Heater block for two injection ports and one detector of a gas chromatograph: it must bring a stainless steel stem to 400 °C evenly over its length.

Datum: the stem's shoulder, z up. The block bears against the shoulder from below. The stem is 10 mm across, and its M10 thread begins at z -59 and runs down; a thin nut there holds the block up.

- Heater: 6.3 x 38 mm, 70 W. Sensor: 3.15 x 38 mm. Both have their leads at the upper end.
- On the detector, 1.6 mm gas tubes are already brazed to the stem when the block goes on. They stick out on two opposite sides, at z -11 and -17.
- The block passes a 34 mm hole in the deck.

One design for all three places; 6,000 a year.

Even heat along the stem asks for a good conductor, so the block is aluminium 6061, which is still solid at 400 °C but so soft that it may carry almost no load. It is sawn from 32 mm bar, which passes the deck hole with 1 mm all round and needs no turning.

At 61 mm long it reaches 2 mm past the start of the thread, so the nut reaches it before running out of thread. But a tight nut leaves no room for heat: from 20 to 400 °C the block grows 61 x 380 x (25 - 18) x 10^-6 = 0.16 mm more than the stainless stem, which crushes the soft block or stretches the stem, and leaves the nut loose once cold. So the nut must not be drawn tight: it is to be set cold with 0.3 mm of play, and locked with a punch mark at its thread. The stem's bore is 10.2 mm.

Heater and sensor stand on opposite sides, 10.5 mm from the axis, in holes of 6.35 and 3.2 mm. Both are 38 mm deep from the top, so floors hold them and the leads leave upward. About 2 mm of metal remains on each side of the heater.

A milled slot 6 mm wide and 18 mm deep crosses the top. It lets the block slide up past the brazed tubes, and runs at right angles to the line of heater and sensor. The block weighs 0.11 kg, so 70 W needs about 9 minutes to 400 °C before losses.

CAD program (build123d, mm):

```python
"""Long block."""

import math
from build123d import *

X, Y, Z = Vector(1, 0, 0), Vector(0, 1, 0), Vector(0, 0, 1)
BLOCK_D, BLOCK_TOP, BLOCK_L, CARTRIDGE_AT, SENSOR_AT = 32, 385, 38, (0, 10.5), (0, -10.5)
BLOCK_FOOT = BLOCK_TOP - BLOCK_L
LONG_BLOCK_TOP = 408
SLOT_W = 6
SLOT_DEPTH = 18
STEM_D = 10
AXES, PLANES = {"X": X, "Y": Y, "Z": Z}, {"X": Plane.YZ, "Y": Plane.XZ, "Z": Plane.XY}


def rect(u0, u1, v0, v1, radius=0):
    with BuildSketch() as sketch:
        with Locations(((u0 + u1) / 2, (v0 + v1) / 2)):
            if radius:
                RectangleRounded(abs(u1 - u0), abs(v1 - v0), radius)
            else:
                Rectangle(abs(u1 - u0), abs(v1 - v0))
    return sketch.sketch.faces()


def discs(places, diameter):
    return [Face(Wire.make_circle(diameter / 2, Plane((u, v, 0)))) for u, v in places]


def pad(faces, axis, start, end, draft=0, mode=Mode.ADD, blend=0):
    """Extrudes a sketch along an axis, narrowing toward its end, whose edges blend rounds. Sketches read (y, z) on X, (x, z) on Y and (x, y) on Z."""
    way = AXES[axis] * math.copysign(1, end - start)
    placed = [face.moved(Pos(AXES[axis] * start) * PLANES[axis].location) for face in faces]
    placed = [face if face.normal_at().dot(way) > 0 else -face for face in placed]
    if not draft:
        return extrude(placed, amount=abs(end - start), dir=way, mode=mode)
    solids = [Solid.extrude(face, way * abs(end - start)) for face in placed]
    walls = lambda solid: [face for face in solid.faces() if abs(face.normal_at().dot(way)) < 0.5]
    solids = [solid.draft(walls(solid), Plane(AXES[axis] * start, z_dir=way), draft) for solid in solids]
    return add([solid.fillet(blend, solid.faces().sort_by(Axis((0, 0, 0), way))[-1].edges()) if blend else solid for solid in solids], mode=mode)


def pocket(faces, axis, start, end, draft=0, blend=0):
    return pad(faces, axis, start, end, draft, Mode.SUBTRACT, blend)


CENTRE = [(0, 0)]

length = LONG_BLOCK_TOP - BLOCK_FOOT
with BuildPart() as part:
    pad(discs(CENTRE, BLOCK_D), "Z", -length, 0)
    pocket(discs(CENTRE, STEM_D + 0.2), "Z", -length, 0)
    pocket(discs([CARTRIDGE_AT], 6.35) + discs([SENSOR_AT], 3.2), "Z", -BLOCK_L, 0)
    pocket(rect(-BLOCK_D, BLOCK_D, -SLOT_W / 2, SLOT_W / 2), "Z", -SLOT_DEPTH, 0)

result = part.part
```
